The tray holds the electronics of a stair-climbing robot and ties its two frame plates together. Ten a year.

Datum: the robot's middle, x to the rear, z up from the floor panel, on which the tray lies.
- Frame plates: inner faces at y = ±105, with M3 screws at x = ±78, z = 17.
- Board: 80 by 110, centred at x = −26, underside at z = 8, holes 72 by 102 apart. Its cover is screwed down at x = −22, y = ±62, also at z = 8.
- Battery: 34 by 106 by 25, 185 g, centred at x = −99. It goes in from below through a hatch 39 by 176. The door's inner face is at z = −1, and its M3 screws are at y = ±93. A cradle on the door, 38 by 174 outside and 14 high, goes up into the bay and holds the pack with 0.5 play on each side and at each end.
- Battery socket (body 16 by 8.4, screws 25 apart) at y = 72 and an M12 fuse holder at y = −72, both within reach through the hatch.
- Radio receiver, 40 by 21, at x = −50, y = −74.

Stairs shake it all day, and the battery must not rattle.

Board, battery, socket and fuse each need their own supports at different heights. One PA12 print from powder holds them all, and ten a year would not justify a mould.

The base is a 2 mm plate, with windows under and behind the board to save material. Two cross beams, 3 by 12 mm, run between the frame plates at x = ±78 and end in blocks with threaded inserts, so the tray braces the frame.

The battery's bay is a box with 1.5 mm walls, open downward. From the door to its roof is 27 mm: 25 for the pack and 2 for a foam pad that is squeezed and stops the rattle. The bay is 5 mm wider and 70 mm longer than the pack, so it is the door's cradle that keeps the pack from sliding. Socket and fuse holder sit in the bay's roof, beyond the ends of the pack, where a hand reaches them through the hatch.

Posts of 8 mm with inserts lift the board 6 mm off the plate. Thickened ends beside the bay take the door's screws.

The model, in FreeCAD:

```python
"""Tray. Holds board and receiver, and ties the frame plates together. The battery's bay opens downward, with socket and fuse holder in its roof.

Here z = 0 lies 69 above the floor panel, so the tray's underside is at z = -69; x and y are the brief's."""

import FreeCAD as App
import Part
from FreeCAD import Vector

Y = Vector(0, 1, 0)
Z = Vector(0, 0, 1)
BOTH = (1, -1)
INSERT_D = 4
INSERT_HOLE = 5.5
TAPPING_PILOT = 2.3
PRINT_FIT = 0.3  # round printed sockets and spigots
SHEET = 1
BELLY_Z = -71
FLOOR_Z = BELLY_Z + 2 * SHEET
FRAME_Y = 105
FRAME_T = 3
TRAY_X, TRAY_Y, TRAY_T, BEAM, TRAY_SCREW_Z = 78, 60, 2, (3, 12), -52
BOARD_X = -26
BOARD_Z = -61
BOARD_HOLES = (72, 102)
POST_D = 8
TRAY_Z, TRAY_WINDOW, TRAY_WINDOW_X = FLOOR_Z + TRAY_T, (54, 104), 45
BATTERY = (34, 106, 25)
BAY, BAY_WALL, PAD, PAD_SQUEEZE = (39, 176), 1.5, (30, 16, 3), 1
BATTERY_X, BATTERY_Z = -TRAY_X - (BEAM[0] + BAY[0]) / 2, FLOOR_Z - SHEET  # well forward, which eases the rear wheel's climb
BAY_TOP = BATTERY_Z + BATTERY[2] + PAD[2] - PAD_SQUEEZE
DOOR_SCREW_Y = 93
INLET_Y = 72
INLET_BODY = (16, 8.4, 12)
INLET_HOLES = 25
INLET_BOSS = (7, 9)
FUSE_Y = -72
FUSE_D = 12
RECEIVER, RECEIVER_AT = (40, 21, 8), (-50, -74)
LID_EAR = (-22, 62)


def block(xs, ys, zs):
    return Part.makeBox(*(abs(v[1] - v[0]) for v in (xs, ys, zs)), Vector(min(xs), min(ys), min(zs)))


def rounded_block(centre, size, height, radius):
    """A block that stands on the tray's underside, with its upright edges rounded."""
    x, y = centre
    width, length = size
    box = Part.makeBox(width, length, height, Vector(x - width / 2, y - length / 2, FLOOR_Z))
    upright = [e for e in box.Edges if e.BoundBox.XLength < 0.1 and e.BoundBox.YLength < 0.1]
    return box.makeFillet(radius, upright)


def boss(point, way, d, length):
    return Part.makeCylinder(d / 2, length, Vector(*point), way)


def bore(point, way, d, depth):
    """A hole from point along way."""
    return boss(point, way, d, depth)


DOOR_SCREWS = [(BATTERY_X, s * DOOR_SCREW_Y) for s in BOTH]
BOARD_POSTS = [(BOARD_X + a * BOARD_HOLES[0] / 2, b * BOARD_HOLES[1] / 2) for a in BOTH for b in BOTH]
LID_POSTS = [(LID_EAR[0], s * LID_EAR[1]) for s in BOTH]
INLET_SCREWS = [(BATTERY_X + s * INLET_HOLES / 2, INLET_Y) for s in BOTH]

end, roof = TRAY_X, BAY_TOP + BAY_WALL
plate = block((-end, end), (-TRAY_Y, TRAY_Y), (FLOOR_Z, TRAY_Z))
solids = [rounded_block(RECEIVER_AT, [v + 10 for v in RECEIVER[:2]], TRAY_T, 3)]
for x, y in LID_POSTS:
    solids.append(boss((x, y, FLOOR_Z), Z, POST_D + 4, TRAY_T))
holes = [
    rounded_block((BOARD_X, 0), [v - 2 * POST_D for v in BOARD_HOLES], TRAY_T, 6),
    rounded_block((TRAY_WINDOW_X, 0), TRAY_WINDOW, TRAY_T, 6),
]
for a in BOTH:
    solids.append(block((a * end - BEAM[0] / 2, a * end + BEAM[0] / 2), (-FRAME_Y + 2 * FRAME_T, FRAME_Y - 2 * FRAME_T), (FLOOR_Z, FLOOR_Z + BEAM[1])))
    for b in BOTH:
        solids.append(block((a * end - POST_D / 2, a * end + POST_D / 2), (b * (FRAME_Y - POST_D), b * FRAME_Y), (FLOOR_Z, TRAY_SCREW_Z + POST_D / 2)))
        holes.append(bore((a * end, b * FRAME_Y, TRAY_SCREW_Z), Y * -b, INSERT_D, INSERT_HOLE))
for x, y in BOARD_POSTS + LID_POSTS:
    solids.append(boss((x, y, TRAY_Z), Z, POST_D, BOARD_Z - TRAY_Z))
    holes.append(bore((x, y, BOARD_Z), Z * -1, INSERT_D, INSERT_HOLE))

# the bay
solids.append(rounded_block((BATTERY_X, 0), [v + 2 * BAY_WALL for v in BAY], roof - FLOOR_Z, 1 + BAY_WALL))
left, right = BATTERY_X - POST_D / 2, BATTERY_X + POST_D / 2
p1 = Vector(right, -DOOR_SCREW_Y, FLOOR_Z)
p2 = Vector(right, DOOR_SCREW_Y, FLOOR_Z)
p3 = Vector(left, DOOR_SCREW_Y, FLOOR_Z)
p4 = Vector(left, -DOOR_SCREW_Y, FLOOR_Z)
slot = Part.Wire([
    Part.LineSegment(p1, p2).toShape(),
    Part.Arc(p2, Vector(BATTERY_X, DOOR_SCREW_Y + POST_D / 2, FLOOR_Z), p3).toShape(),
    Part.LineSegment(p3, p4).toShape(),
    Part.Arc(p4, Vector(BATTERY_X, -DOOR_SCREW_Y - POST_D / 2, FLOOR_Z), p1).toShape(),
])
solids.append(Part.Face(slot).extrude(Z * POST_D))
holes.append(rounded_block((BATTERY_X, 0), BAY, BAY_TOP - FLOOR_Z, 1))
for x, y in DOOR_SCREWS:
    holes.append(bore((x, y, FLOOR_Z), Z, INSERT_D, POST_D))
for x, y in INLET_SCREWS:
    solids.append(boss((x, y, BAY_TOP), Z, *INLET_BOSS))
    holes.append(bore((x, y, BAY_TOP), Z, TAPPING_PILOT, INLET_BOSS[1]))
holes.append(block(*[(middle - size / 2 - PRINT_FIT, middle + size / 2 + PRINT_FIT) for middle, size in zip((BATTERY_X, INLET_Y), INLET_BODY)], (BAY_TOP, roof)))
holes.append(bore((BATTERY_X, FUSE_Y, BAY_TOP), Z, FUSE_D + PRINT_FIT, BAY_WALL))

tray = plate.multiFuse(solids).removeSplitter()
for hole in holes:
    tray = tray.cut(hole)

result = tray.removeSplitter()
Part.show(result)
```
